When this drone is folded for the road, its propeller blades lie back along each motor arm and would rattle. Give me something that holds both tips of one propeller. It is taken off before every flight, by hand.

The arm is a 30 mm carbon tube. Datum: the tube's axis, and the hinge pin at its inner end. Between 216 and 236 mm from the pin, the two blades lie 57 mm above the axis, centred about 18 mm to each side. There they are 26 to 29 mm wide, 2 to 2.5 mm thick and pitched about 8°. They end at 191 mm. The arms fold in pairs, an outer one beside an inner one. A blade of the inner arm then comes within 32 mm of the outer arm's axis, seen from above, at 216 mm from the outer arm's pin, and within 36 mm at 236 mm. Its edge is about 61 mm above the axis there. A lock sleeve occupies the tube up to 180 mm; before the holder comes off, it is moved inboard and then ends at 84 mm.

The only loads are road vibration and clumsy hands. The blades must not be scratched or bent. It lives outdoors, gets wet and will be dropped. Eight an aircraft, 4,000 a year.

It has to grip a tube and two thin blades without marking either, so I mould it in one piece from firm EVA foam.

The tube hole is 28.4 mm, a squeeze of 0.8 mm a side. Below it a 20 mm mouth lets the foam spring over the 30 mm tube. It flares toward the foot to guide it on. To remove it, a hand slides the holder inboard past the blade tips and pulls it off upward.

Each blade gets a slot about 29 mm wide and 10 mm high, centred 17.5 mm from the middle. Three foam teeth hang from the slot's roof and leave about 4.5 mm. A pitched blade stands a little taller than that, so the teeth yield and hold it.

The body is 20 mm thick, 72 mm wide and 105 mm high. That leaves 6 mm of foam between the slots and 13 mm above them.

The four outer arms have to make room for the holder. It reaches 36 mm to each side, so at the fold in the brief its inboard corner would overlap the inner arm's blade by about 4 mm. It can't be trimmed there, as only 4 mm of foam lies outside each slot. So I ask the arms' designer to set the outer arms to fold 1.5° less before the holder is made, as it is drawn for that fold. That moves the corner 216 x sin 1.5° = 5.7 mm away and leaves nearly 2 mm of air; the motors of these arms then stand 12 mm further out.

The part in build123d (millimetres):

```python
"""Blade holder. Firm EVA foam (130 kg/m3, about 1 MPa) that clips on the tube and takes the two blade tips in toothed slots; the tube runs along z, away from the hinge pin, which lies 216 mm before z = 0, and y is up."""

from build123d import *

ARM_D = 30
HOLDER_T = 20
HOLDER_W = 72
HOLDER_TOP = 77
HOLDER_FOOT = 28
HOLDER_MOUTH = 20
HOLDER_GRIP = 0.8
SLOT_Y, SLOT_W, SLOT_H = 17.5, 31, 10
BELL_TOP = 42
HUB_PAD = 11
WASHER_T = 0.5
ROOT_T = 7
BLADE_Z = BELL_TOP + HUB_PAD + WASHER_T + ROOT_T / 2
CUT = Mode.SUBTRACT


def both_sides(half):
    """A whole outline from its right half."""
    return half + [(-x, y) for x, y in half[::-1] if x]


def outline(points, radius=0, plane=Plane.XY):
    """A sketch through the points, with rounded corners."""
    ahead = points[1:] + points[:1]
    if sum(a[0] * b[1] - a[1] * b[0] for a, b in zip(points, ahead)) < 0:
        return outline(points[::-1], radius, plane)
    face = Face(Wire.make_polygon(points))
    corners = [Vector(b) for a, b, c in zip(points[-1:] + points, points, ahead) if (Vector(b) - Vector(a)).get_angle(Vector(c) - Vector(b)) > 0.5]
    if radius:
        face = face.fillet_2d(radius, [v for v in face.vertices() if any((Vector(v) - p).length < 0.01 for p in corners)])
    return plane * face


def level(z):
    return Plane.XY.offset(z)


w = HOLDER_W / 2
with BuildPart() as holder:
    with BuildSketch(level(HOLDER_T / 2)):
        add(outline(both_sides([(w - 10, -HOLDER_FOOT), (w, 16 - HOLDER_FOOT), (w, HOLDER_TOP)]), 9))
        Circle(ARM_D / 2 - HOLDER_GRIP, mode=CUT)
        add(outline(both_sides([(HOLDER_MOUTH / 2 + 4, -HOLDER_FOOT - 1), (HOLDER_MOUTH / 2, -16), (HOLDER_MOUTH / 2, 0)])), mode=CUT)
    extrude(amount=HOLDER_T / 2, both=True, taper=1)
    with BuildSketch(level(HOLDER_T / 2)):
        with Locations((-SLOT_Y, BLADE_Z + 2), (SLOT_Y, BLADE_Z + 2)):
            RectangleRounded(SLOT_W - 2, SLOT_H, 1)
    extrude(amount=HOLDER_T / 2, both=True, taper=-1, mode=CUT)
    with BuildSketch(level(HOLDER_T / 2)):
        with Locations((-SLOT_Y, BLADE_Z + 5.5), (SLOT_Y, BLADE_Z + 5.5)):
            with GridLocations(8, 0, 3, 1):
                RectangleRounded(4.5, 8, 1)
    extrude(amount=HOLDER_T / 2, both=True, taper=1)

result = holder.part
```
